On top of a robot's mast, four small cameras and a laser distance sensor look out through the windows of a plastic head, and one inner part holds them all and the head too. Heights are from the mount plate below, which sends up two M5 screws 16 mm apart. One camera looks forward at 88 mm, one to each side at 112 mm, and one straight up from 128 mm. The distance sensor faces the shelf side at 58 mm. Each camera has two M3 screws 22 mm apart, and the sensor two at 40 mm. The head is drawn on from the rear by four M4 screws, 14 mm apart, at 52 and 90 mm. Its inside measures 70 x 74 mm, and the cameras stand 18 mm proud of their seats. A hand may pull the head with 90 N. 150 a year.

Five sensors look in four directions, each square or opposite to the others. A piece of 30 mm square bar already has those faces, so it is only sawn to 128 mm, then drilled and tapped in a jig. A folded bracket would need several bends to do the same, each with its own error.

Strength doesn't set the size: 90 N at the head's top, 150 mm up, gives 13.5 N m, or 3 MPa in the bar. The 30 mm comes from the screws. It takes the upper camera's 22 mm pitch on the end face, with each hole's centre 4 mm from the edge, and an 18 mm camera still fits between post and head.

Threads are cut straight into the 6061: M5 11 mm deep for the mount, M4 9 mm for the head and M3 6 mm for the sensors. All are blind.

CAD program (CadQuery, mm):

```python
"""Head post. Z is measured from the floor: the top of the mount plate, from which the brief gives heights, is at 1849.76. Forward is -Y, the shelf side +X."""

import math
import cadquery as cq

HEAD_X = 225
PLATE = 4.76
SPINE_TOP = 1845
HEAD_POST, HEAD_POST_TOP, HEAD_EYE_Z = 30, 1978, (1938, 1962)
HEAD_RANGER_Z = 1908
PITCH = {3: 0.5, 4: 0.7, 5: 0.8, 6: 1, 8: 1.25, 10: 1.5, 12: 1.75}
X, Y, Z = cq.Vector(1, 0, 0), cq.Vector(0, 1, 0), cq.Vector(0, 0, 1)
BOTH = (-1, 1)


def tan(degrees):
    return math.tan(math.radians(degrees))


HEAD_PLATE_TOP = SPINE_TOP + PLATE
EYE_EARS, RANGER_EARS = 11, 20

# Each screw is a point on the post's surface and the way that surface looks.
POST_SCREWS = [((HEAD_X, sy * 8, HEAD_PLATE_TOP), -Z) for sy in BOTH]
HEAD_EYES = (
    [((HEAD_X, -HEAD_POST / 2, HEAD_EYE_Z[0] + s * EYE_EARS), -Y) for s in BOTH]
    + [((HEAD_X + sx * HEAD_POST / 2, 0, HEAD_EYE_Z[1] + s * EYE_EARS), X * sx) for sx in BOTH for s in BOTH]
    + [((HEAD_X, s * EYE_EARS, HEAD_POST_TOP), Z) for s in BOTH]
)
RANGERS = [((HEAD_X + HEAD_POST / 2, 0, HEAD_RANGER_Z + s * RANGER_EARS), X) for s in BOTH]
HEAD_SCREWS = [((HEAD_X + sx * 7, HEAD_POST / 2, z), Y) for sx in BOTH for z in (1902, 1940)]


def tapped(d, depth):
    """The cutter of a blind thread, with the tap drill's hole three pitches deeper."""
    core, deep = (d - PITCH[d]) / 2, depth + 3 * PITCH[d]
    return (
        cq.Workplane("XZ")
        .polyline([
            (0, 0.5),
            (d / 2, 0.5),
            (d / 2, -depth),
            (core, -depth),
            (core, -deep),
            (0, -deep - core / tan(59)),
        ])
        .close()
        .revolve(360, (0, 0), (0, 1))
        .val()
    )


POST_TAPS = [(5, 11, POST_SCREWS), (3, 6, HEAD_EYES + RANGERS), (4, 9, HEAD_SCREWS)]

result = (
    cq.Workplane("XY", origin=(HEAD_X, 0, HEAD_PLATE_TOP))
    .rect(HEAD_POST, HEAD_POST)
    .extrude(HEAD_POST_TOP - HEAD_PLATE_TOP)
)
for d, depth, screws in POST_TAPS:
    cutter = tapped(d, depth)
    for at, way in screws:
        result = result.cut(cq.Workplane(obj=cutter.moved(cq.Plane(at, normal=way).location)))
```
